We need the first segment of a hand-set prosthetic finger, which slides 74 degrees round a steel knuckle track and carries the rest of the finger. Measure from the knuckle's centre, X toward the tip, Z to the back. The track has an outside radius of 16.5 mm and is 11.6 mm wide, with teeth in the middle and edges undercut to radius 15 outside 4.7 mm from the middle. At X 41 a 7 mm barrel joins the next segment, whose ears stand 6.0 to 7.9 mm from the middle; a spring 8.9 mm across and 7.8 mm wide sits round the barrel. Cross pins go at (25.0, 3.85) for a lock lever, 4 x 12 mm, at (19.8, -3.8) for a prop, 1.5 x 12 mm, and at (47.05, -0.55) for a link, 1.5 x 10 mm. Another link, 2.5 mm thick, runs lengthwise through the segment's middle: with the finger straight, from a pin in the track at (12.8, 3.3) to the next segment's lugs, 10 mm wide, at (47.2, -8.5). Lever and prop are 9 and 8.1 mm wide. Each rests on a small spring: the lever's is 2.4 mm across with its foot at (30.4, 2.7), the prop's 2 mm with its foot at (22.6, -6.3). Barrel and lever pin see up to 6.9 and 7.6 kN. It meets sweat and washing, should be light, and 400 are needed a year.

Low weight with 7 kN at two pins points to titanium grade 5, milled from bar and anodised so that it doesn't gall on the steel track.

A concave shoe covers 68 degrees of the track. It is relieved by 0.3 mm over the teeth and runs on the smooth borders. Lips 1.7 mm thick hook under the edges, and the cheeks make the piece 15.4 mm wide.

The far end is a knuckle with two inner ears, each 1.9 mm thick beside an 8 mm cradle for the spring. They bear 6,900 / (2 x 1.9 x 7) = 259 MPa, against a yield of 830. The cradle's walls also keep the spring cocked until the barrel is in. The lever's pin has 8 mm of seat, so 7,600 / (4 x 8) = 237 MPa.

Pockets open to the back let lever and prop drop in. The palm side is scooped out, so that the next segment can swing in. Pin bores end on a floor with a small punch hole, so pins stop in place and can be driven out.

The model, in CadQuery:

```python
"""Finger proximal."""

import math
import cadquery as cq

PIN_D = 1.5
PIN_GRIP = 0.01
LEAD_IN, KNOCK_OUT, DRILL_POINT = 0.25, 1.0, 0.6  # a pin's bore has a countersunk mouth, and a punch hole in its sloping floor
TRACK_IN = 13.0
TRACK_OUT = 16.5
TRACK_HALF = 5.8
RAIL_R, RAIL_Y = 15.0, 4.7  # rebate under each edge
KNUCKLE_RANGE = 74  # ten teeth, and four degrees more to trip the prop
RAIL_PLAY, SHOE_PLAY, CHEEK_IN, CHEEK_Y, SHOE_ENDS, SHOE_RELIEF = 0.08, 0.14, 13.2, 7.7, (-30, 38), 0.3
LAND_Y = RAIL_Y + 0.1  # the shoe is relieved over the teeth, and runs on the smooth borders outside this
LEVER_Y = 1.9
WING_Z = 6.6
HOOD_Y = 4.5
LEVER_GAP = 0.1
POCKET_END, POCKET_STEPS = 22.2, ((HOOD_Y + LEVER_GAP, 5.2, 2.05), (4.15, -5.4, 1.55))  # half width, floor and corner
POCKET_Y, POCKET_FLOOR = POCKET_STEPS[1][:2]
PAWL_SPRING_SEAT = 2.6
BUTTON_SPRING_X, BUTTON_SPRING_Z = 30.4, 2.7
PROP_PIN = (19.8, -3.8)
PROP_PIN_Y = (-5.6, 6.4)
PROP_SPRING_FITTED, PROP_SPRING_SEAT = 2.6, 2.2  # keeps an idle prop back
TOE = (22.6, -3.7)
EAR_PLAY, DRUM_EDGE, DRUM_GAP = 0.1, 2.0, 0.25
CRADLE_GAP = 0.3
SLOT_Y = 1.35
HOLLOW_END = 7.4

# The return spring's coil
COIL_WIRE, COIL_RADIUS, COIL_ROOM = 0.8, 4.05, 4.0

# The middle joint
HINGE_HALF, EAR, EAR_T = 7.9, 5.9, 1.9
DRUM, BELLY, BORE, STOP = 7.8, 5.95, 7.0, 4.44
EYE, HINGE_PIN, WAY_IN = (6.2, -8.5), (3.0, 10), 102
EAR_WEB = ((5.3, -4.3), 2.4)

# The segment
LENGTH = 41
ANCHOR = (13.2, 14.5)
PIVOT, PIVOT_PIN, PIVOT_FLOOR, BOSS = (25.0, 3.85), (4.0, 12), -5.7, 2.55
BUTTON = (30.0, 4.8, 4.1)
WELL, NECK, ROOF, SLOT_FROM = 4.3, 2.95, 1.2, 27.2
LEG_ROOM = (8.6, -0.7)
SCOOP = ((-5.7, -1.4), (-7.4, -1.4), (-12.2, -7.4))
SKIN = ((9, 9.4, -9.3, 13.2, 3.5), (14, 8.4, -8.4, 11.1, 3.5), (19, 7.65, -7.5, 9.25, 3.5), (24, 7.25, -7.0, 8.2, 3.5),
        (30, 7.0, -6.9, 7.45, 3.15), (36, 7.2, -6.8, 7.5, 2.8), (41, 7.6, -6.7, 8.0, 2.8), (46, 7.7, -6.7, 8.0, 2.9))
LUG_ROOM, LINK_ROOF = (12.6, 5.4), -1.1  # the middle segment's lugs swing in between these distances from its joint
SEAT_END = 27.6  # up to here a finger's button lies shallow, over the seats of its pin
DIMPLE = (1.2, 9.0, 6.5)  # the dish that leads a fingertip to the button: how far before it, its radius and its floor
SECOND_EYE, SECOND_PIN = (6.05, -0.55), (PIN_D, 10)  # the second link's pin, from the middle joint


def sin(degrees):
    return math.sin(math.radians(degrees))


def cos(degrees):
    return math.cos(math.radians(degrees))


def polar(radius, angle):
    return radius * cos(angle), radius * sin(angle)


def flexed(point, angle):
    """A point of the side view, turned toward the palm."""
    return point[0] * cos(angle) + point[1] * sin(angle), point[1] * cos(angle) - point[0] * sin(angle)


def plus(a, b):
    return a[0] + b[0], a[1] + b[1]


def follow(anchor, length, eye, flex):
    """Four-bar link: how far the next joint bends."""
    span = math.dist(anchor, plus((length, 0), eye))
    start = flexed(anchor, -flex)
    low, high = -5.0, 115.0
    for _ in range(40):
        bend = (low + high) / 2
        end = plus((length, 0), flexed(eye, bend))
        low, high = (low, bend) if math.dist(start, end) < span else (bend, high)
    return bend


def taper(y, depth, a, ra, b, rb):
    """Two circles of the side view and the tangents between them, extruded from y toward -Y."""
    heading = math.degrees(math.atan2(b[1] - a[1], b[0] - a[0]))
    lean = math.degrees(math.acos((ra - rb) / math.dist(a, b)))
    return (
        cq.Workplane("XZ", origin=(0, y, 0))
        .moveTo(*plus(a, polar(ra, heading + lean)))
        .threePointArc(plus(a, polar(ra, heading + 180)), plus(a, polar(ra, heading - lean)))
        .lineTo(*plus(b, polar(rb, heading - lean)))
        .threePointArc(plus(b, polar(rb, heading)), plus(b, polar(rb, heading + lean)))
        .close()
        .extrude(depth)
    )


def ring(inner, outer, half):
    """A band about Y."""
    return (
        cq.Workplane("XY")
        .moveTo(-(inner + outer) / 2, 0)
        .rect(outer - inner, 2 * half)
        .revolve(360, (0, 0), (0, 1))
    )


def skin(rows):
    """A smooth body along X through superelliptic sections."""
    sections = []
    for x, half, low, high, fullness in rows:
        points = []
        for a in range(-90, 270, 15):
            c, s = cos(a), sin(a)
            k = (abs(c) ** fullness + abs(s) ** fullness) ** (-1 / fullness)
            points.append(cq.Vector(x, half * c * k, (low + high) / 2 + (high - low) / 2 * s * k))
        edge = cq.Edge.makeSpline(points, periodic=True, parameters=list(range(len(points) + 1)))
        sections.append(cq.Wire.assembleEdges([edge]))
    return cq.Workplane(obj=cq.Solid.makeLoft(sections))


def drum(radius, half, edge, belly):
    """A knuckle about Y with round edges. Behind and on the palm side it reaches only as far as belly."""
    shift = radius - belly
    return (
        cq.Workplane("XZ", origin=(LENGTH, half, 0))
        .moveTo(radius, 0)
        .threePointArc(polar(radius, 45), (0, radius))
        .threePointArc(plus((0, shift), polar(belly, 135)), (-belly, shift))
        .lineTo(-belly, 0)
        .threePointArc(polar(belly, 225), (0, -belly))
        .lineTo(shift, -belly)
        .threePointArc(plus((shift, 0), polar(belly, 315)), (radius, 0))
        .close()
        .extrude(2 * half)
        .faces("|Y").edges()
        .fillet(edge)
    )


def reamed(diameter):
    """The bore for a dowel. The thick ones take twice the interference."""
    return diameter - PIN_GRIP * (1 if diameter < 3 else 2)


def pin_bore(point, diameter, mouth, floor):
    """The bore that holds a dowel put in from +Y: a lead-in at its mouth, and a floor to stop on."""
    grip = reamed(diameter) / 2
    return (
        cq.Workplane("XY", origin=(point[0], 0, point[1]))
        .polyline([
            (0, -16), (KNOCK_OUT / 2, -16), (KNOCK_OUT / 2, floor - DRILL_POINT * (grip - KNOCK_OUT / 2)), (grip, floor),
            (grip, mouth - LEAD_IN), (grip + LEAD_IN, mouth), (grip + LEAD_IN, 15), (0, 15),
        ])
        .close()
        .revolve(360, (0, 0), (0, 1))
    )


button_x, button_a, button_b = BUTTON
shoe, cradle = TRACK_OUT + SHOE_PLAY, COIL_RADIUS + COIL_WIRE / 2 + CRADLE_GAP
inner_half = HINGE_HALF - EAR_T - EAR_PLAY

# Flat cheeks, and the shoe and lips that ride on the track's rails
cheeks = (
    cq.Workplane("XZ", origin=(0, CHEEK_Y, 0))
    .moveTo(*polar(CHEEK_IN, SHOE_ENDS[0]))
    .lineTo(*polar(20, SHOE_ENDS[0]))
    .lineTo(60, -12)
    .lineTo(60, 14)
    .lineTo(*polar(22, SHOE_ENDS[1]))
    .lineTo(*polar(CHEEK_IN, SHOE_ENDS[1]))
    .threePointArc((CHEEK_IN, 0), polar(CHEEK_IN, SHOE_ENDS[0]))
    .close()
    .extrude(2 * CHEEK_Y)
)
segment = skin(SKIN).intersect(cheeks)
for band in ((RAIL_R - RAIL_PLAY, shoe, TRACK_HALF + EAR_PLAY), (TRACK_IN, shoe + SHOE_RELIEF, LAND_Y)):
    segment = segment.cut(ring(*band))

# The inner ears of the hinge: a drum, recesses for the outer ears, and a scoop on the palm side
beyond = (
    cq.Workplane("XZ", origin=(LENGTH, 10, 0))
    .polyline([(STOP, 12), (STOP, 1), *SCOOP, (SCOOP[-1][0], -12), (12, -12), (12, 12)])
    .close()
    .extrude(20)
)
segment = segment.cut(beyond).union(drum(DRUM, inner_half, DRUM_EDGE, BELLY))
joint, ear_room = (LENGTH, 0), EAR + DRUM_GAP
web = plus(joint, flexed(EAR_WEB[0], follow(polar(*ANCHOR), LENGTH, EYE, KNUCKLE_RANGE)))
for y in (10, -inner_half):
    depth = 10 - inner_half
    recess = (
        taper(y, depth, joint, ear_room, plus(joint, polar(6, -WAY_IN)), ear_room)
        .union(taper(y, depth, joint, ear_room, (LENGTH + STOP, EAR - 0.5), 1.0))  # room for the fillet at the ear's root
        .union(taper(y, depth, joint, ear_room, web, EAR_WEB[1] + DRUM_GAP))
    )
    segment = segment.cut(recess)
segment = segment.cut(cq.Workplane("XZ", origin=(LENGTH, 15, 0)).circle(BORE / 2).extrude(30))

# Pockets of hood, prop, neck and button
neck_end = PIVOT[0] + BOSS + 0.7
pockets = [(POCKET_END, *step) for step in POCKET_STEPS] + [
    (neck_end, LEVER_Y + LEVER_GAP, -1, 1.05),
    (button_x, NECK + LEVER_GAP, WING_Z - 0.4, 1.05),
]
for end, half, floor, corner in pockets:
    segment = segment.cut(
        cq.Workplane("XY", origin=(0, 0, floor))
        .box(end, 2 * half, 20, centered=(False, True, False))
        .edges("|Z").fillet(corner)
    )
for floor, start in ((WING_Z - 0.4, 1), (WELL, SEAT_END)):
    segment = segment.cut(
        cq.Workplane("XY", origin=(button_x + 0.05, 0, floor))
        .ellipse(button_a + 0.4, button_b + 0.15)
        .extrude(8)
        .cut(cq.Workplane("XY").box(2 * start, 20, 40))
    )
segment = segment.cut(
    cq.Workplane("XZ", origin=(button_x + button_a + DIMPLE[0], 0, DIMPLE[1] + DIMPLE[2])).sphere(DIMPLE[1])
)
for seat, x, z in (
    (PAWL_SPRING_SEAT, BUTTON_SPRING_X, BUTTON_SPRING_Z),
    (PROP_SPRING_SEAT, TOE[0], TOE[1] - PROP_SPRING_FITTED),
):
    segment = segment.cut(cq.Workplane("XY", origin=(x, 0, z)).circle(seat / 2).extrude(3))

# The hollow, and the cradle of the return spring
segment = segment.cut(
    cq.Workplane("YZ", origin=(POCKET_END - 3, 0, (ROOF + POCKET_FLOOR) / 2))
    .slot2D(2 * POCKET_Y - 0.1, ROOF - POCKET_FLOOR)
    .extrude(LENGTH - HOLLOW_END - POCKET_END + 3)
)
segment = segment.cut(
    cq.Workplane("XY", origin=(LENGTH, 0, cradle - 10))
    .box(2 * cradle, 2 * COIL_ROOM, 20)
    .edges("|Y").fillet(cradle - 1.3)
)
# the link's way
segment = segment.cut(
    cq.Workplane("XY", origin=(SLOT_FROM + 15, 0, LINK_ROOF)).slot2D(30, 2 * SLOT_Y).extrude(-10)
)
# the way of the spring's front leg
segment = segment.cut(
    cq.Workplane("XY", origin=(LENGTH - LEG_ROOM[0], -SLOT_Y, LEG_ROOM[1] - 8))
    .box(LEG_ROOM[0], COIL_ROOM + SLOT_Y, 8, centered=False)
    .edges("|Z").fillet(1.05)
)
# room for the lugs
segment = segment.cut(
    cq.Workplane("XY", origin=(LENGTH - LUG_ROOM[0], 0, LINK_ROOF - 8))
    .box(LUG_ROOM[0] - LUG_ROOM[1], HINGE_PIN[1] + 0.8, 8, centered=(False, True, False))
    .edges("|Z").fillet(1.05)
)
# slot of the second link
segment = segment.cut(
    cq.Workplane("XY", origin=(LENGTH + SECOND_EYE[0], 0, -9)).slot2D(8, 2 * SLOT_Y).extrude(18)
)

# Place, diameter, mouth and floor of the bores for the lever's, the prop's and the second link's pin
for pin in (
    (PIVOT, PIVOT_PIN[0], PIVOT_FLOOR + PIVOT_PIN[1] + LEAD_IN, PIVOT_FLOOR),
    (PROP_PIN, PIN_D, PROP_PIN_Y[1], PROP_PIN_Y[0]),
    (plus(joint, SECOND_EYE), SECOND_PIN[0], SECOND_PIN[1] / 2 + LEAD_IN, -SECOND_PIN[1] / 2),
):
    segment = segment.cut(pin_bore(*pin))

result = segment
```
